- A robot's wrist cables pass from a greased chamber into two metal holes, one in an iron casting and one in a steel reducer. This part keeps them from chafing at the mouth of each hole.
- Both holes are 23.5 mm across, straight, and deeper than 60 mm.
- The cable bundle is up to 17 mm thick. It flexes at the mouth each time the joint turns, through as much as 370 degrees.
- It must stay put without screws or glue, since the chamber is closed after assembly.
- Up to 30 mm of each hole's depth may be used.
- Grease all round, 5 to 60 °C.
- Two per robot, 2,000 a year.

Acetal is smooth, stands grease and is springy enough to hold by its own press fit, if that fit is tight enough. The outside is 23.8 mm, 0.3 mm over the hole, and the 24 mm length gives it grip along the bore.

A lighter fit wouldn't last. At 60 °C a squeeze of 0.08 mm grows to 0.17 mm, and creep takes about half of it in time. From there down to 5 °C acetal shrinks 0.13 mm more than the metal, so the liner would end 0.04 mm loose. The 0.3 mm grows to 0.39 mm, creep leaves 0.2 mm, and 0.07 mm of squeeze remains at 5 °C. The bore closes to about 18.7 mm, which still clears the bundle.

The bore is 19 mm, which leaves a 17 mm bundle free to shift. That makes the wall 2.4 mm. At the chamber end a rounding of 1.5 mm radius opens the bore to 22 mm at the end face, so a cable lies on a curve and not on a corner, however steeply it leaves. A cone of the same width, 4 mm long, would serve only up to 20 degrees. A steeper cable would bear on its rim, which the outer chamfer leaves only 0.4 mm thick. This end is left standing at least 1 mm out of the hole, so that the cables miss the metal edge. Only this end needs the rounding, because the cables run straight on inside the hole.

One shape serves both holes. As a plain round piece it is turned from rod, and 2,000 a year needs no mould.

CAD program (FreeCAD, mm):

```python
"""Cable liner."""

import math

import FreeCAD as App
import Part
from FreeCAD import Vector

LEAD_IN = 0.5

CABLE_HOLE, SQUEEZE = 23.5, 0.3  # the squeeze still holds after creep
OUTSIDE = (CABLE_HOLE + SQUEEZE) / 2
INSIDE = 19 / 2
LENGTH = 24
MOUTH = 1.5  # rounds the bore where the cables leave it

# Half section (r, z)
points = [
    Vector(INSIDE + MOUTH, 0, 0),
    Vector(OUTSIDE - LEAD_IN, 0, 0),
    Vector(OUTSIDE, 0, LEAD_IN),
    Vector(OUTSIDE, 0, LENGTH - LEAD_IN),
    Vector(OUTSIDE - LEAD_IN, 0, LENGTH),
    Vector(INSIDE + LEAD_IN, 0, LENGTH),
    Vector(INSIDE, 0, LENGTH - LEAD_IN),
    Vector(INSIDE, 0, MOUTH),
]
edges = [Part.LineSegment(a, b).toShape() for a, b in zip(points, points[1:])]
middle = MOUTH * (1 - math.sqrt(0.5))
edges.append(Part.Arc(points[-1], Vector(INSIDE + middle, 0, middle), points[0]).toShape())

section = Part.Face(Part.Wire(edges))
result = section.revolve(Vector(0, 0, 0), Vector(0, 0, 1), 360)
Part.show(result)
```
